- Hand-opened cover for the earthing port of a switchgear panel. It keeps dust off, and a padlock with an 8 mm shackle must hold it shut. The marked port should stay visible.
- Datum: the middle of its upright hinge axis, 7 mm in front of the fascia's face.
- Two hinge blocks, 9 mm wide and 8 mm high with 4 mm holes, stand 58 mm apart. Their fronts reach 4.5 mm past the axis, with corners rounded to 4 mm. They are fitted after the flap is between them.
- The port's centre is 74 mm to the left and 1 mm down: a 20 mm hole with an upright slot, 8.5 x 36 mm. A 0.5 mm label surrounds it.
- A lock eye, 4 mm thick and 40 mm high, is centred 52 mm to the left and 1 mm down. It stands 25 mm off the face; its shackle hole starts 12.5 mm off the face.
- It must open past 90° and stop there by itself.
- Free height on the face: ±49 mm.
- 1,800 a year, in unheated rooms.

Hinge pins, stop and cover can be one moulding, with nothing to assemble but the two blocks. Polycarbonate is clear, so the port shows through, and tough enough for a flap that gets knocked. It is tinted yellow for earthing.

The flap is a tray, 83.5 x 74 mm with 2.5 mm walls, 1.4 mm beside the hinge, whose rim closes on the label and, where that ends toward the hinge, stands 0.5 mm off the face. Its top lies 12 mm off the face, 0.5 mm below the eye's hole, so a shackle through the eye bars it.

The eye passes through a 20 x 44 mm slot. As the flap swings, the eye's tip comes √(54² + 18²) = 57 mm from the hinge; the slot's far edge is at 62. The slot stays open beside the eye, so this is a dust cover and no seal.

Pins of 3.75 mm run in the 4 mm holes, with 0.3 mm of play at each end. Behind the axis a 6.5 mm heel meets the fascia at about 96° and stops the flap.

The part in FreeCAD (millimetres):

```python
"""Earth flap. The origin is the middle of the hinge axis; x points right, y up along the axis and z off the fascia."""

import math
import FreeCAD as App
import Part
from FreeCAD import Vector

DRAFT = 1
FACE = 110  # the fascia's face; like HINGE_OUT and FLAP_OUT, it counts from the panel's frame
PORT_X, PORT_Z = 100, 116
PORT_PLATE_T = 0.5
EYES = ((122, PORT_Z), (PORT_X, -68))  # padlock eyes of the earthing and the switching port
HINGE_X, HINGE_OUT, HINGE_PIN, HINGE_PIN_L = 174, 117, 4, 5
FLAP_X, FLAP_Z = (85, 79), ((80, 154), (-198, -2))  # left edge; lower and upper edge
FLAP_OUT, FLAP_WALL, FLAP_R, FLAP_RIB, FLAP_HEEL, FLAP_SLOT, FLAP_PLAY = 122, 2.5, 4, 1.4, 6.5, (20, 44), 0.3
PIVOT_W, PIVOT_H = 9, 8


def plus(a, b, times=1):
    return a[0] + times * b[0], a[1] + times * b[1]


def level(z):
    """Placement of a profile in x, y."""
    return App.Placement(Vector(0, 0, z), App.Rotation())


def facing(y):
    """Placement of a profile in x, z."""
    return App.Placement(Vector(0, y, 0), App.Rotation(Vector(1, 0, 0), 90))


def outline(points, place):
    """A closed wire; a third number rounds that corner."""
    corners = []
    for before, here, after in zip([points[-1], *points[:-1]], points, [*points[1:], points[0]]):
        at, r = Vector(here[0], here[1], 0), here[2] if len(here) > 2 else 0
        if not r:
            corners.append((at,))
            continue
        u = (Vector(before[0], before[1], 0) - at).normalize()
        v = (Vector(after[0], after[1], 0) - at).normalize()
        half = u.getAngle(v) / 2
        corners.append((at + u * (r / math.tan(half)),
                        at + (u + v).normalize() * (r / math.sin(half) - r),
                        at + v * (r / math.tan(half))))
    edges = []
    for corner, following in zip(corners, [*corners[1:], corners[0]]):
        if len(corner) == 3:
            edges.append(Part.Arc(*corner).toShape())
        if (corner[-1] - following[0]).Length > 1e-6:
            edges.append(Part.LineSegment(corner[-1], following[0]).toShape())
    wire = Part.Wire(edges)
    wire.Placement = place
    return wire


def span(u, v, r, place):
    """A rectangle between two pairs of edges."""
    return outline([(u[0], v[0], r), (u[1], v[0], r), (u[1], v[1], r), (u[0], v[1], r)], place)


def drafted(u, v, r, z, height):
    """A block on such a rectangle; its walls lean inward going up."""
    d = height * math.tan(math.radians(DRAFT))
    lower = span(u, v, r, level(z))
    upper = span((u[0] + d, u[1] - d), (v[0] + d, v[1] - d), r - d, level(z + height))
    return Part.makeLoft([lower, upper], True, True)


k = 0

half, middle = (FLAP_Z[k][1] - FLAP_Z[k][0]) / 2, sum(FLAP_Z[k]) / 2
left, right = FLAP_X[k] - HINGE_X, -PIVOT_W / 2 - 1
top, rim, barrel = FLAP_OUT - HINGE_OUT, FACE + PORT_PLATE_T - HINGE_OUT, half - PIVOT_H - FLAP_PLAY
roof, root, rib = top - FLAP_WALL, FLAP_WALL / 4, FLAP_RIB / 2

flap = drafted((left, right), (-half, half), FLAP_R, rim, top - rim)
flap = flap.cut(drafted((left + FLAP_WALL, right - FLAP_RIB), (FLAP_WALL - half, half - FLAP_WALL),
                        FLAP_R - FLAP_WALL, rim, roof - rim))
flap = flap.makeFillet(root, [e for e in flap.Edges if abs(e.CenterOfMass.z - roof) < 1e-3])

# the heel, with a rib from ear to ear; under it the wall's draft runs the other way
heel = outline([(right - 1, top), (right - 1, rim), (right, rim), (right + 0.15, roof, root),
                (-rib - 0.1, roof, root), (-rib, -1), (rib, -1), (rib + 0.1, roof, root),
                (FLAP_HEEL, roof), (FLAP_HEEL, top)], facing(barrel))
parts = [Part.Face(heel).extrude(Vector(0, -2 * barrel, 0))]

for v in (-1, 1):  # an ear with its hinge pin
    y, r = v * barrel, HINGE_PIN / 2
    arc = Part.Arc(Vector(-r, y, 0), Vector(0, y, -r), Vector(r, y, 0)).toShape()
    sides = Part.makePolygon([Vector(r, y, 0), Vector(r + 0.1, y, top - 1),
                              Vector(-r - 0.1, y, top - 1), Vector(-r, y, 0)])
    ear = Part.Face(Part.Wire([arc, *sides.Edges]))
    parts.append(ear.extrude(Vector(0, -v * FLAP_WALL, 0)))
    parts.append(Part.makeCylinder((HINGE_PIN - 0.25) / 2, HINGE_PIN_L, Vector(0, y, 0), Vector(0, v, 0)))
flap = flap.multiFuse(parts).removeSplitter()

x, y = plus(EYES[k], (HINGE_X, middle), -1)
slot = span((x - FLAP_SLOT[0] / 2, x + FLAP_SLOT[0] / 2), (y - FLAP_SLOT[1] / 2, y + FLAP_SLOT[1] / 2), 2, level(top))
flap = flap.cut(Part.Face(slot).extrude(Vector(0, 0, -FLAP_WALL)))

result = flap.removeSplitter()
Part.show(result)
```
